The moving mast of the stacker is two steel channels joined by a heavy plate on top. Their feet need joining too, or an off-centre pallet pushes them apart. That's your part, one a truck, 200 a year.

Datum: the floor, the truck's centre line and the front faces of the channels, with the mast down. The front faces run from 239 to 307 either side of centre, and the feet are at 80. Rollers and carriage fill the space behind these faces, so stay in front. There a fixed plate edge stands 16 ahead.

A switch confirms full lift by sensing your part. Its face passes 17 ahead of the channels, 200 from centre, at heights 212 to 232. It senses steel within 8. A fixed beam limits you to a height of 238. Side thrust is about 2.2 kN, for a load 50 off centre, and acts on the channels 55.5 behind their front faces.

The switch sets the thickness. Its face is 17 ahead of the channels and it reaches 8, so the tie must be more than 9 thick; the fixed plate edge asks for less than 16. Plate of 12 mm leaves 5 to the switch and 4 to the edge.

It is a plain bar, 594 x 70, laser-cut from S355 and welded across the front of both channels. It ends 10 short of each channel's back, which leaves a ledge for the fillet weld.

It stands from 160 to 230. The top edge is 8 below the beam at full lift and covers most of the switch's face. The 70 mm of height gives a long weld on each channel, which is what keeps the feet square. In tension 2.2 kN over 70 x 12 is under 3 MPa. The thrust also bends the plate, as it acts 61.5 behind the plate's middle: 2.2 kN x 61.5 mm is 135 N m, and over 70 x 12² / 6 = 1,680 mm³ that makes 81 MPa if the channels' own stiffness takes none of it. Together that is under 85 MPa, where S355 yields at 355, so the joint and the switch decide the sizes.

CAD program (CadQuery, mm):

```python
"""Mast tie, drawn lying flat.

x runs across the truck from its centre line, y up from the tie's lower edge (160 above the floor), z ahead from the channels' front faces.
"""

import cadquery as cq

HALF = 380                                    # half the width over rails and side plates
RAIL_W = 68
RAIL_GAP = 5                                  # from a rail's flanges to what runs beside them
INNER_X = HALF - RAIL_W - RAIL_GAP
TIE_H = 70
TIE_T = 12


def make_mast_tie():
    return (
        cq.Workplane("XY")
        .box(2 * INNER_X - 20, TIE_H, TIE_T, centered=(True, False, False))
        .edges("|Z")
        .fillet(5)
    )


result = make_mast_tie()
```
